A small spool valve releases a prosthetic knee's damper at toe-off. Its body is a cartridge that screws into the cylinder. Heights are along the valve from the cylinder's roof.

- Hole: 9.2 mm bore from 1.8, 10 mm from 6.2, 10.8 mm from 12.9; M12 x 0.5 in the last 5 mm below the face at 24.5.
- Oil at up to 275 bar arrives at 7.6. The outlet is at the bottom; a low-pressure vent is at 14.
- Hardened spool, 5.99 mm. Its waist lies from 9.2 to 11.2 at rest and moves down 1.2 mm to open. The first 0.3 mm must not open it.
- Dashpot disc on the spool: 10.43 mm across, 26.9 to 31.4 at rest. It needs about 0.035 mm of gap a side, and a stop at the end of its travel.
- Return spring, 7.3 mm across and 13.9 long, under the disc.
- A cap with an M12 x 0.5 thread and an O-ring 9 x 1 closes the top.
- 800 a year.

Spool and disc are one piece, so their two bores must share an axis. I turn the sleeve from phosphor bronze, a good partner for the hardened spool, and grind both bores in one setting.

The 6 mm bore has an inner groove from 6.3 to 8.8. At rest the spool's waist is 0.4 mm above it; pushed down, it overlaps by 0.8 mm. Four 2 mm holes feed the groove from a slimmer neck outside, so oil comes in from all round and doesn't push the spool sideways.

Three O-rings, at 4.1, 11 and 16.6, part supply, outlet and vent. The outside steps up with the hole, so each ring reaches its place without scraping over a port.

Above 13 the bore opens to 7.7 mm for the spring, with a 1.2 mm vent hole across it. At 25.7 it opens to 10.5 mm for the disc, and that floor stops the travel. A 14 mm head seats on the cylinder's face and holds the cap's thread.

The model, in CadQuery:

```python
"""Valve sleeve."""

import math
import cadquery as cq

FINE_GROOVE, LEAD_IN = (1.5, 1.4), 0.35  # for 1 mm cord: off the bore's diameter, and width
VALVE_FACE = 24.5
VALVE_STEPS = [(9.2, 1.8, 4.1), (10, 6.2, 11), (10.8, 12.9, 16.6)]  # bore, its floor, and the sleeve's O-ring in it: no ring passes a port
VALVE_THREAD, SLEEVE_ENDS, SLEEVE_HEAD_D, SLEEVE_NECK = (12, 0.5, 5), (2.4, 40.5), 14, (8.5, 5.8, 9.5)
VALVE_D = 6
GALLERY = (6.9, 7.55, 2.5)
GALLERY_HOLE_D = 2
VALVE_ROOM = (7.7, 13)
VALVE_VENT = (1.2, 14)
DASHPOT_D = 10.5
DASHPOT_FLOOR = 25.7


def tan(a):
    return math.tan(math.radians(a))


def groove(d, root, z, width):
    """Four corners of a seal groove in a half section that runs upward."""
    return [(d / 2, z - width / 2), (root / 2, z - width / 2), (root / 2, z + width / 2), (d / 2, z + width / 2)]


def core_depth(tap, pitch):
    return tap + 1.6 * pitch


def cone(narrow, wide, z):
    """Two corners of a seal's 30 degree lead-in that opens upward to z, in a half section that runs upward."""
    return [(narrow / 2, z - (wide - narrow) / 2 / tan(30)), (wide / 2, z)]


def mouth(seal, thread, face):
    """Lead-in, core and thread (diameter, pitch, depth) above a seal's bore, up to the face."""
    d, pitch, tap = thread
    core = face - core_depth(tap, pitch)
    return [*cone(seal, seal + 2 * LEAD_IN, core), ((d - pitch) / 2, core), ((d - pitch) / 2, face - tap), (d / 2, face - tap), (d / 2, face)]


def sealing_land(bore_d, z0, seal, z1):
    """A land with the groove for a 1 mm cord."""
    d = bore_d - 0.06
    return [(d / 2, z0), *groove(d, bore_d - FINE_GROOVE[0], seal, FINE_GROOVE[1]), (d / 2, z1)]


def thread_blank(thread, face):
    """A thread that stops short of its hole's end, and its relief under the shoulder at the face."""
    d, pitch, tap = thread
    start, root = face - tap + 1.5 * pitch, d / 2 - 0.8 * pitch
    return [(root, start), (d / 2, start + 0.8 * pitch), (d / 2, face - 1.4), (root, face - 1), (root, face)]


SLEEVE_THREAD, CAP_THREAD_SIZE = thread_blank(VALVE_THREAD, VALVE_FACE), (*VALVE_THREAD[:2], 4.4)
SLEEVE_LANDS = [(SLEEVE_ENDS[0], SLEEVE_NECK[1]), (SLEEVE_NECK[2], VALVE_VENT[1] + 1.1), (VALVE_VENT[1] + 1.1, SLEEVE_THREAD[0][1])]
SLEEVE_SEALS = [sealing_land(d, z0, seal, z1) for (d, _, seal), (z0, z1) in zip(VALVE_STEPS, SLEEVE_LANDS)]
SLEEVE_PROFILE = [*SLEEVE_SEALS[0], *((SLEEVE_NECK[0] / 2, z) for z in SLEEVE_NECK[1:]), *SLEEVE_SEALS[1], *SLEEVE_SEALS[2], *SLEEVE_THREAD, (SLEEVE_HEAD_D / 2, VALVE_FACE), (SLEEVE_HEAD_D / 2, SLEEVE_ENDS[1])]
SLEEVE_BORE = [(VALVE_D / 2, SLEEVE_ENDS[0]), *groove(VALVE_D, *GALLERY), (VALVE_D / 2, VALVE_ROOM[1]), (VALVE_ROOM[0] / 2, VALVE_ROOM[1]), (VALVE_ROOM[0] / 2, DASHPOT_FLOOR), (DASHPOT_D / 2, DASHPOT_FLOOR),
               *mouth(DASHPOT_D, CAP_THREAD_SIZE, SLEEVE_ENDS[1])]


def cross_hole(plane, d, z, reach):
    """A hole right through a turned piece, along the plane's normal."""
    return cq.Workplane(plane, origin=(0, 0, z)).circle(d / 2).extrude(reach, both=True)


# tight on its shoulder; the bores for spool and dashpot are ground in one setting
sleeve = (
    cq.Workplane("XZ")
    .polyline([*SLEEVE_PROFILE, *reversed(SLEEVE_BORE)])
    .close()
    .revolve(360, (0, 0, 0), (0, 1, 0))
    .cut(cross_hole("YZ", GALLERY_HOLE_D, GALLERY[1], SLEEVE_NECK[0] / 2 + 0.5))
    .cut(cross_hole("XZ", GALLERY_HOLE_D, GALLERY[1], SLEEVE_NECK[0] / 2 + 0.5))
    .cut(cross_hole("XZ", *VALVE_VENT, VALVE_STEPS[1][0] / 2 + 0.5))
)

result = sleeve
```
